Bottom plate of a driverless carrier, holding its lift. Datum: vehicle centre, x across, y rearward.
- Underside 30 mm above wet floors.
- Side plates' inner faces at x ±283; cross walls at y −200 and 350; rear limit y 793. Castors need everything before y −600.
- Screw jacks at (±230, −145), (±230, 295): 40 mm pilot, four M6 on 76 mm, 3.3 kN each.
- Steered drive dips through x −110 to 215, y −545 to −230. Rollers, 52 mm, at (±225, −435). Its rocker lands at x ±254, y −595 and −365.
- Tyres 150 × 50 at (±243, 600), axle 75 mm up. Their 10 mm fork plates are welded onto the plate at x ±208 and ±278, y 545 to 655.
- M6: (±28, −17), (±28, 167), (±68, −170), (±170, 235), (±187, 515), (±187, 655). M5: (±243, 503), (±243, 697).
- Floor units 100 × 40 at (100, 405), (−70, 405); M5 at x ±65.
- Hand opening at (−170, 100); cover's M5 at ±65, ±120.
- No steel within 30 mm of a 150 × 34 sensor at (0, 748).
- 40 yearly.

The plate must hold four jacks and still let wheels, sensors and a swinging drive through. I laser-cut it from 6 mm S235, weld it to the side plates, cross walls, fork plates and the beam along its rear edge, and powder-coat it with them against the wet.

Each jack stands in the corner of a side plate and a cross wall, about 50 mm from both, so its 3.3 kN has a short way into upright plates. The pilots are cut at 40.3 mm, which a turned 40 mm spigot enters without machining.

The drive's well runs from x −125 to 232 and y −560 to −218, at least 12 mm outside the sweep. On the right it joins the roller's notch, so there the side plate alone bridges 70 mm. Solid plate stays where the rocker lands.

The tyre windows are 56 × 144. A rear notch, 260 wide and starting at y 700, keeps the plate 31 mm from the sensor. All screws go into threads in the plate. Open edges are broken by 0.3 mm.

CAD program (CadQuery, mm):

```python
"""Base plate. Its underside is at z = 0, which is 30 mm above the floor."""

from math import cos, radians, sin
import cadquery as cq

BODY_W = 580
BODY_L = 1600
PANEL_T = 2
WALL_T = 5
BASE_T = 6
EDGE_BREAK = 0.3  # on the open cut edges of sheets that are too large to tumble
PILOT_PLAY = 0.3  # of a turned pilot in a laser-cut hole
IN_X = BODY_W / 2 - PANEL_T - WALL_T
IN_Y = BODY_L / 2 - PANEL_T - WALL_T
BELLY_AT, BELLY_SIZE = (-170, 100), (150, 260)  # cover of the hand opening
BELLY_SCREWS = [(x, y) for x in (-65, 65) for y in (-120, 120)]
BASE_FRONT, WELL_X, WELL_Y = -600, (-125, 232), (-560, -218)  # the base leaves room for the castors, the drive wheel and its motor
LIFT_Y = 75  # middle of the four jacks
RAIL_X = 230
JACK_DY = 220
JACKS = [(i * RAIL_X, LIFT_Y + j * JACK_DY) for i, j in ((-1, -1), (-1, 1), (1, 1), (1, -1))]
JACK_PCD = 76
JACK_PILOT = 40
BRACKET_SCREWS = [(x, y) for x in (-28, 28) for y in (-92, 92)]
ROLLER_NOTCH = (156, 70)
STEER_Y = -435
LOAD_Y = 600
TRACK = 486
LOAD_W = 50
WHEEL_COVER_SCREWS = (-97, 97)
BATTERY_Y = 585
STRAP_DY = 70
STRAP_SCREW_X = 187
SENSOR_NOTCH = (130, 700)
COLLECTOR_AT = (100, 405)
RECEIVER_AT = (-70, 405)
FLOOR_UNIT_WINDOW, FLOOR_UNIT_SCREWS = (104, 44), [(-65, 0), (65, 0)]
MOUNTS = [(-68, -170), (68, -170), (-170, 235), (170, 235)]


def circle_of(pcd, count, start=0):
    return [(pcd / 2 * cos(radians(start + 360 * k / count)), pcd / 2 * sin(radians(start + 360 * k / count))) for k in range(count)]


def about(centre, points):
    return [(centre[0] + x, centre[1] + y) for x, y in points]


def windows(points, size, corner=3):
    return cq.Workplane("XY").pushPoints(points).rect(*size).extrude(BASE_T).edges("|Z").fillet(corner)


half, front = SENSOR_NOTCH
well_at = (sum(WELL_X) / 2, sum(WELL_Y) / 2)
well_size = (WELL_X[1] - WELL_X[0], WELL_Y[1] - WELL_Y[0])

screws_5 = [(s * TRACK / 2, LOAD_Y + y) for s in (-1, 1) for y in WHEEL_COVER_SCREWS]
screws_5 += about(COLLECTOR_AT, FLOOR_UNIT_SCREWS) + about(RECEIVER_AT, FLOOR_UNIT_SCREWS)
screws_5 += about(BELLY_AT, BELLY_SCREWS)

screws_6 = [(s * STRAP_SCREW_X, BATTERY_Y + y) for s in (-1, 1) for y in (-STRAP_DY, STRAP_DY)]
screws_6 += [point for at in JACKS for point in about(at, circle_of(JACK_PCD, 4, 45))]
screws_6 += about((0, LIFT_Y), BRACKET_SCREWS) + MOUNTS

result = (
    cq.Workplane("XY")
    .polyline([(-IN_X, BASE_FRONT), (IN_X, BASE_FRONT), (IN_X, IN_Y), (half, IN_Y), (half, front), (-half, front), (-half, IN_Y), (-IN_X, IN_Y)])
    .close()
    .extrude(BASE_T)
    .cut(windows([well_at], well_size, 30))
    .cut(windows([(-TRACK / 2, LOAD_Y), (TRACK / 2, LOAD_Y)], (LOAD_W + 6, 144), 6))
    .cut(windows([(-IN_X, STEER_Y), (IN_X, STEER_Y)], ROLLER_NOTCH, 6))
    .cut(windows([COLLECTOR_AT, RECEIVER_AT], FLOOR_UNIT_WINDOW, 4))
    .cut(windows([BELLY_AT], (BELLY_SIZE[0] - 44, BELLY_SIZE[1] - 44), 20))
    .faces(">Z")
    .workplane(origin=(0, 0, 0))
    .pushPoints(screws_5)
    .hole(5)
    .pushPoints(screws_6)
    .hole(6)
    .pushPoints(JACKS)
    .hole(JACK_PILOT + PILOT_PLAY)
    .faces("|Z")
    .edges()
    .chamfer(EDGE_BREAK)
)
```
